Inside a slide table a nut travels on a turning screw. This part carries the nut's push out through the body to the end plate in front. Datum: the end plate's rear face.

- End plate: a pocket 0.8 deep with two flat sides 7.1 apart. An M5 screw comes through it and reaches 8.9 past the pocket's floor.
- Nut: its front face is 65 behind the datum. It has an M8 × 0.75 thread 4.6 long, in a hole 6 deep.
- The screw, 5 mm across, passes through the nut, and its tip comes within 16 of the datum.
- Between the two ends, the part slides 52 mm in a lined bush of 8 mm bore and under a rubber scraper, at 200 mm/s.
- Load: 25 N along the axis either way, and 0.03 N m of twist. A ball guide takes all side loads, and this part mustn't fight it.
- Dusty air, no rust. 3,000 a year.

Length follows from the neighbours: 0.8 + 65 + 6 = 71.8. The screw has to fit inside, so the rear is bored 5.5 for 56 mm, which ends 1 mm beyond the screw's tip.

Load is no problem. At the root of the M8 × 0.75 thread, about 7.1 over the 5.5 bore, the area is 15.8 mm² and 25 N gives 1.6 MPa. So the material is chosen for rust and machining: 303 stainless, turned from bright bar and ground centreless for the bush and scraper.

The ground diameter is 7.92. The 0.08 of play in the bush leaves the guiding to the balls.

At the front, two flats 7 apart and 2 long fit the end plate's pocket and take the twist. An M5 thread 11 deep takes the screw. At the rear, a plain nose 7 across leads into the nut and bottoms in its hole.

The model, in FreeCAD:

```python
"""Rod. z runs to the rear from its front end, which sits on the pocket's floor, 0.8 in front of the datum.

The constants that end in _X, and BODY_END, are places behind the end plate's front face, with the table retracted.
"""

from math import radians, tan
import FreeCAD as App
import Part
from FreeCAD import Vector

OVERRUN = 1
BODY_X = 10
BODY_L = 95.5
BODY_END = BODY_X + BODY_L
PLATE_T = 5.5
ROD_KEY_DEPTH, ROD_FLATS = 0.8, 7  # the rod's flats sit in the plate
SEAT_DEPTH = 16
STOP_FLANGE_T = 1.5
STOP_L = 4.5
OUTER_X = BODY_END - SEAT_DEPTH + STOP_FLANGE_T
SOCKET_L = 15
SOCKET_BORE_L = 6
STOP_X = OUTER_X - STOP_L
SOCKET_X = STOP_X - OVERRUN - SOCKET_L
ROD_D = 8
ROD_PLAY = 0.08
ROD_NOSE = (7, 1.8)
ROD_X = PLATE_T - ROD_KEY_DEPTH
ROD_L = SOCKET_X + SOCKET_BORE_L - ROD_X
ROD_BORE, ROD_BORE_L, ROD_THREAD_L, ROD_TAP_L, ROD_FLATS_L = 5.5, 56, 6.5, 11, 2
TAP_DRILL = {1.6: 1.25, 2: 1.6, 2.5: 2.05, 3: 2.5, 4: 3.3, 5: 4.2}
DRILL_POINT = 140


def half_section(outline):
    """The (radius, z) outline of a turned piece, as a face to revolve about z."""
    points = [Vector(r, 0, z) for r, z in outline]
    return Part.Face(Part.makePolygon(points + points[:1]))


r, nose_r, nose = (ROD_D - ROD_PLAY) / 2, ROD_NOSE[0] / 2, ROD_L - ROD_NOSE[1]
rod = half_section([
    (0, 0), (r - 0.3, 0), (r, 0.3), (r, ROD_L - ROD_THREAD_L), (ROD_D / 2, ROD_L - ROD_THREAD_L), (ROD_D / 2, nose - ROD_D / 2 + nose_r),
    (nose_r, nose), (nose_r, ROD_L), (0, ROD_L)]).revolve(Vector(0, 0, 0), Vector(0, 0, 1), 360)

# the bore from the rear, which ends in the drill's cone
bore_end = ROD_L - ROD_BORE_L
point_l = ROD_BORE / 2 / tan(radians(DRILL_POINT / 2))
rod = rod.cut(Part.makeCylinder(ROD_BORE / 2, ROD_BORE_L, Vector(0, 0, bore_end)))
rod = rod.cut(Part.makeCone(0, ROD_BORE / 2, point_l, Vector(0, 0, bore_end - point_l)))

# the tapped hole from the front
rod = rod.cut(Part.makeCylinder(TAP_DRILL[5] / 2, bore_end))
rod = rod.cut(Part.makeCylinder(5 / 2, ROD_TAP_L))

# the flats
for y in (-ROD_FLATS / 2 - 2, ROD_FLATS / 2):
    rod = rod.cut(Part.makeBox(ROD_D, 2, ROD_FLATS_L, Vector(-ROD_D / 2, y, 0)))

result = rod.removeSplitter()
Part.show(result)
```
